Inside a toy dart launcher, a spring drives a plunger forward until it reaches the end of the muzzle's guide tube. Something has to soften that blow. The same part should keep a loaded dart from sliding out when the muzzle points down, without slowing the shot much.

Datum is the tube's rear end, on the bore's axis. The tube is 7.6 outside, and its mouth is flared to 5.8. The plunger's face is 8.6 across and should stop 1 mm behind the datum. A nose of 4.4 projects 2.4 from that face. The dart's stem is also 4.4, and the dart weighs 2 g.

The spring stores 0.056 J. Fired without a dart, all of it ends here. The part goes on from behind before the launcher is closed, and nobody can reach it later. Quantity: 100,000 a year.

One soft part can do both jobs, so this is a cap of moulded TPE on the end of the tube.

Its skirt is 3 long with a bore of 7.2. On the 7.6 tube it stretches by about 5% and holds without glue. Each blow also pushes it further on.

The end wall is 1 mm thick, which sets the plunger's stop where it is wanted. It is 9.4 across, so the outer part of the 8.6 face lands on rubber. Its 6.4 hole lets the plunger's nose and the dart through.

Three lips, 1.6 wide and only 0.6 thick, reach into that hole to a radius of 1.9. The stem's radius is 2.2, so each lip bends by 0.3. The dart weighs just 0.02 N, and three narrow lips hold that with little drag. A full ring would have to stretch and would brake the shot far more.

CAD program (CadQuery, mm):

```python
"""Dart grip. A cap on the guide tube's end, at z = 0. It cushions the plunger, and three lips keep the dart from sliding out."""

import cadquery as cq

STEM_D = 4.4
TUBE_R, GRIP_T, GRIP_L, LIP_W, LIP_T, LIP_PRESS = 3.8, 1, 3, 1.6, 0.6, 0.3  # the muzzle's guide tube and its soft cap

hole, skirt = STEM_D / 2 + 1, TUBE_R - 0.2
lip_l = 1.6

grip = (
    cq.Workplane("XZ")
    .polyline([
        (hole, -GRIP_T),
        (skirt + 1.1, -GRIP_T),
        (skirt + 1, GRIP_L),
        (skirt + 0.05, GRIP_L),
        (skirt, 0),
        (hole, 0),
    ])
    .close()
    .revolve(360, (0, 0, 0), (0, 1, 0))
)
lips = (
    cq.Workplane("XY")
    .workplane(offset=-GRIP_T)
    .polarArray(STEM_D / 2 - LIP_PRESS + lip_l / 2, 0, 360, 3)
    .rect(lip_l, LIP_W)
    .extrude(LIP_T)
)

result = grip.union(lips)
```
